When a stone jams a rubber track, a coil spring yields and pushes back against a post of the frame; this piece gives the spring its seat on that post. The spring is 63 mm outside and 38 mm inside. On its axis lie a 20 mm rod, which must pass and slide freely, and a 32 mm stop sleeve, which strikes the seat at the end of the stroke. The post is 60 mm square tube with 8 mm corner radii and a 22 mm hole on the same axis, 36 mm below the beam that it hangs from. Wheels leave 88 mm of width. Once the unloaded spring set is in place, 8 mm of length remain for the seat. Spring and sleeve together press with 12.7 kN, in mud; 2,000 are needed a year.

Between its corner radii the post is flat for only 44 mm, so a 63 mm spring would bear partly on rounded edges. A flat plate over the post's face cures that. I laser-cut it from S235, which welds to both post and beam.

Thickness is limited by assembly: the spring goes in unloaded with 8 mm to spare, so a 6 mm plate leaves 2 mm to work with. The plate is 64 mm wide, just over the spring and well inside the 88 mm between the wheels. It reaches 36 mm up from the axis, so its top edge meets the beam's underside and can be welded there too, and 32 mm down, just past the spring's rim. The 22 mm hole matches the post's. It lets the rod slide and still leaves a 5 mm wide ring for the sleeve to strike.

The part in CadQuery (millimetres):

```python
"""Abutment."""

import cadquery as cq

FRAME_Z = 235  # middle of beams, cross members and idlers
TUBE_H = 60
ROD_Z = 169
ROD_HOLE_D = 22
SEAT_W = 64
SEAT_R = 4
ABUTMENT_T = 6
FRAME_LOW = FRAME_Z - TUBE_H / 2
ABUTMENT_REACH = FRAME_LOW - ROD_Z
reach = ABUTMENT_REACH
thickness = ABUTMENT_T
hole_d = ROD_HOLE_D

seat = (
    cq.Workplane("XY", origin=(0, -SEAT_W / 2, 0))
    .box(SEAT_W, reach + SEAT_W / 2, thickness, centered=(True, False, False))
    .edges("|Z")
    .fillet(SEAT_R)
    .faces(">Z")
    .workplane(origin=(0, 0, 0))
    .hole(hole_d)
)

result = seat
```
